When two toy cars meet, a pair of springs swings the robot's leg upright through 90 degrees. This is the left one. Measure from the hinge axis and the toy's centre plane.

1. Torque: at least 30 N mm with the leg folded back, and at least 10 N mm with it upright.
2. It sits round an arbor on the leg, 4.8 mm across near the centre plane and 5.0 mm at 10 mm out. The leg's side wall begins at 10.9 mm.
3. On the foot it bears on an upright wall 3.4 mm ahead of the axis, from 1 to 14 mm below it.
4. On the leg it bears on a rib whose face is 3.5 mm ahead of the axis, 5.2 to 7.2 mm above it, and which starts 1.65 mm from the centre plane.
5. It gets wet. 100,000 a year.

A torsion coil round the arbor gives the most wire in this room. I take 0.75 mm stainless wire, 11 turns at 6 mm mean diameter: 190,000 × 0.75⁴ / (64 × 6 × 11) = 14.2 N mm per radian. Fitted with 68 degrees of preload, it gives 17 N mm upright and 39 folded. The bending stress is then 32 × 39 / (π × 0.75³) = 940 MPa, about half of what such wire bears.

The coil is 9.2 mm long over its wire and starts 0.8 mm from the centre plane. The rib doesn't reach in that far, so the leg's end of the wire must be the outer one. Winding the coil left-handed puts it there and lets folding close the coil. Its bore shrinks from 5.25 to 5.1 mm and still clears the arbor.

Both ends are straight: 8 mm down the foot's wall and 7 mm up to the rib.

The part in FreeCAD (millimetres):

```python
"""Left ankle spring, drawn as fitted with the leg upright.

z is the hinge axis and points to the toy's centre plane, which lies at z = 1.2; x points ahead and y up.
Wind it to its free shape, not to this one: the moving leg then stands 68 degrees further toward +x, and the mean diameter is 6.1 mm.
"""

import FreeCAD as App
import Part
from FreeCAD import Vector

RIGHT_ANKLE_SPRING = dict(wire=0.75, radius=3, turns=11, pitch=0.77, fixed=8, moving=7, preload=68)
LEFT_ANKLE_SPRING = dict(RIGHT_ANKLE_SPRING, pitch=-RIGHT_ANKLE_SPRING["pitch"])  # so that both moving legs lie outboard, well on their ribs


def torsion_spring(wire, radius, turns, pitch, fixed, moving, preload):
    """A right-hand coil up the z axis, or a left-hand one down it; the fixed leg comes in along y, and the moving leg goes on along y."""
    coil = Part.makeHelix(abs(pitch), turns * abs(pitch), radius).Edges[0]
    start, end = [v.Point for v in coil.Vertexes]
    start_dir = coil.tangentAt(coil.FirstParameter)
    end_dir = coil.tangentAt(coil.LastParameter)
    foot = start - start_dir * fixed
    first = Part.LineSegment(foot, start).toShape()
    last = Part.LineSegment(end, end + end_dir * moving).toShape()
    path = Part.Wire([first, coil, last])

    profile = Part.Wire([Part.Circle(foot, start_dir, wire / 2).toShape()])
    part = path.makePipeShell([profile], True, True)
    if pitch < 0:
        part = part.mirror(Vector(0, 0, 0), Vector(0, 0, 1))
    return part


result = torsion_spring(**LEFT_ANKLE_SPRING)
Part.show(result)
```
